Inside a short tube section, a power board and a removable data drive share one deck: the board above, the drive hanging below.

Positions are from the front cap's inner face and the centreline.
- The rear cap's inner face is at 174 mm.
- Two rails, 8 mm wide, run at ±56 mm, with M3 threads at 18 and 150 mm.
- The board is centred at 87 mm. It stands on four pressed-in posts of 4.2 mm diameter, at ±50 mm along and ±40 mm across.
- The drive, 140 g, is centred at 119 mm. Its M3 threads are at ±37 mm along and ±28 mm across.
- The tube leaves 167 mm of width at this height. Up to 55 mm, the front cap's wall lines the tube and leaves 140 mm at its narrowest. Leads of 3 mm must pass between deck and tube on both sides.
- Knocks of 10 g; board and drive together weigh about 0.24 kg.
- Dry air; 50 needed yearly.

The deck is flat 5052 sheet, 2 mm thick and laser-cut, since everything on it needs only holes.

Across the 112 mm between the rails, a 10 g knock puts about 24 N on the deck. Taken at mid-span, that is 670 Nmm on a section 156 mm wide, or 6.5 MPa.

The length follows from the drive. Its rear screws sit at 156 mm, so the deck runs on to 162 mm and keeps 4.3 mm of metal behind those holes. In front it starts at 6 mm, which makes it 156 mm long and leaves both caps clear.

It is 124 mm wide, 2 mm past each rail. That leaves over 20 mm to the tube on each side for the leads, and 8 mm where the front cap's wall lines it. The corners are rounded to 4 mm.

Rail and drive screws get 3.4 mm holes. The board's posts get 4.2 mm holes to press into, so the board can be screwed down from above while the drive hangs underneath.

The model, in build123d:

```python
"""Power deck.

Stations run aft from the vehicle's nose tip; the front cap's inner face is at 1523.
The plate's origin lies on its underside, in the middle of its front edge, 6 mm behind that face.
"""

from functools import cache
from build123d import *

JOINTS = (171, 330, 852, 1541, 1734)  # front joints of the five modules
FORWARD, SONAR, BATTERY, POWER, TAIL = range(5)
COLLAR, SPIGOT, PLATE = 15, 22, 4
CAP_END = COLLAR + SPIGOT
RAIL_Y = 56
PLATE_BACK = PLATE - SPIGOT
DECK_T, DECK_W, DECK_MARGIN, DECK_CORNER, WAY_D = 2, 120, 12, 4, 14
DECK_WINDOW = 60  # in the battery's deck; the last one is open to the rear, for the main plug and the fingers that push it home
BOARD_INSET = 5
PC104 = [(-42.86, -40), (-42.86, 40), (42.86, -36.2), (42.86, 37.46)]  # mounting holes of the PC/104 standard
UNITS = {
    "Acoustic modem": (FORWARD, (222,), 96, 90, 24, 1),
    "Radio unit": (SONAR, (370,), 60, 70, 18, 1),
    "Main computer": (SONAR, (480,), 96, 90, 36, 1),
    "Ethernet switch": (SONAR, (590,), 70, 90, 20, 1),
    "Sonar processor": (SONAR, (715,), 120, 90, 28, 1),
    "Reserve battery": (SONAR, (370,), 76, 44, 20, -1),
    "Battery manager": (BATTERY, (1043, 1338), 120, 60, 18, 1),
    "Data drive": (POWER, (1642,), 84, 66, 16, -1),
    "Desiccant": (TAIL, (1775,), 40, 70, 20, 1),
    "Inertial unit": (TAIL, (1845,), 84, 80, 52, 1),
    "Motor driver": (TAIL, (2012,), 56, 84, 24, 1),
}
POWER_BOARD, TAIL_BOARD = (POWER, 1610, 110, 90), (TAIL, 1936, 80, 80)
BLOCKS = 8
FRAME_T = 12.5
FRAME_PITCH = 73.7
FRAME_X = 896
FRAME_XS = [FRAME_X + k * FRAME_PITCH for k in range(BLOCKS + 1)]
BLOCK_XS = [x + FRAME_PITCH / 2 for x in FRAME_XS[:-1]]
TERMINAL_Y = 40
KEEL_FRAME_XS = (417, 541)
KEEL_SCREW_Y = 15
MOUNT_X = 2098
MOTOR_L = 45
CLEAR = {3: 3.4, 4: 4.5, 5: 5.5}
CUT = Mode.SUBTRACT


def corners(length, width):
    """Mounting holes of a unit or board."""
    return [(x * (length / 2 - BOARD_INSET), y * (width / 2 - BOARD_INSET)) for x in (-1, 1) for y in (-1, 1)]


def unit_holes(name):
    return PC104 if name == "Main computer" else corners(*UNITS[name][2:4])


KEEL_SCREWS = [(x, y) for x in KEEL_FRAME_XS for y in (-KEEL_SCREW_Y, KEEL_SCREW_Y)]


def deck_ends(module):
    """Stations of a deck's ends."""
    if module == BATTERY:
        return FRAME_XS[0] - FRAME_T / 2, FRAME_XS[-1] + FRAME_T / 2
    start = JOINTS[module] + PLATE_BACK
    if module == TAIL:  # the Doppler log's lead comes up in front of it
        return start + 30, MOUNT_X - MOTOR_L - 6
    return start + 6, JOINTS[module + 1] - CAP_END - DECK_MARGIN


def deck_screws(module):
    """Stations of the screws that hold a deck on its rails."""
    if module == BATTERY:
        return FRAME_XS
    start, end = deck_ends(module)
    gaps = round((end - start) / 200)
    return [start + DECK_MARGIN + k * (end - start - 2 * DECK_MARGIN) / gaps for k in range(gaps + 1)]


def deck_holes(module):
    """Diameter, station and y of each hole in a deck."""
    holes = [(CLEAR[3], x, y) for x in deck_screws(module) for y in (-RAIL_Y, RAIL_Y)]
    holes += [(CLEAR[3], x + dx, y) for name, (m, xs, *_) in UNITS.items() if m == module for x in xs for dx, y in unit_holes(name)]
    holes += [(4.2, x + dx, y) for m, x, length, width in (POWER_BOARD, TAIL_BOARD) if m == module for dx, y in corners(length, width)]
    if module == BATTERY:
        return holes + [(WAY_D, x, TERMINAL_Y) for x in BLOCK_XS] + [(DECK_WINDOW, x, 0) for x in (BLOCK_XS[0], FRAME_XS[4], BLOCK_XS[-1])]
    return holes + [(CLEAR[5], x, y) for x, y in KEEL_SCREWS if module == SONAR]


def deck(module):
    start, end = deck_ends(module)
    with BuildPart() as plate:
        with BuildSketch() as outline:
            RectangleRounded(end - start, DECK_W + 2 * DECK_T, DECK_CORNER, align=(Align.MIN, Align.CENTER))
            for d, x, y in deck_holes(module):
                with Locations((x - start, y)):
                    Circle(d / 2, mode=CUT)
            if module == BATTERY:
                with Locations((BLOCK_XS[-1] - start, 0)):
                    Rectangle(FRAME_PITCH, DECK_WINDOW, align=(Align.MIN, Align.CENTER), mode=CUT)
                fillet(outline.vertices().group_by(Axis.X)[-1].sort_by(Axis.Y)[1:3], DECK_CORNER)
        extrude(amount=DECK_T)
    return plate.part


@cache
def make_power_deck():
    return deck(POWER)


result = make_power_deck()
```
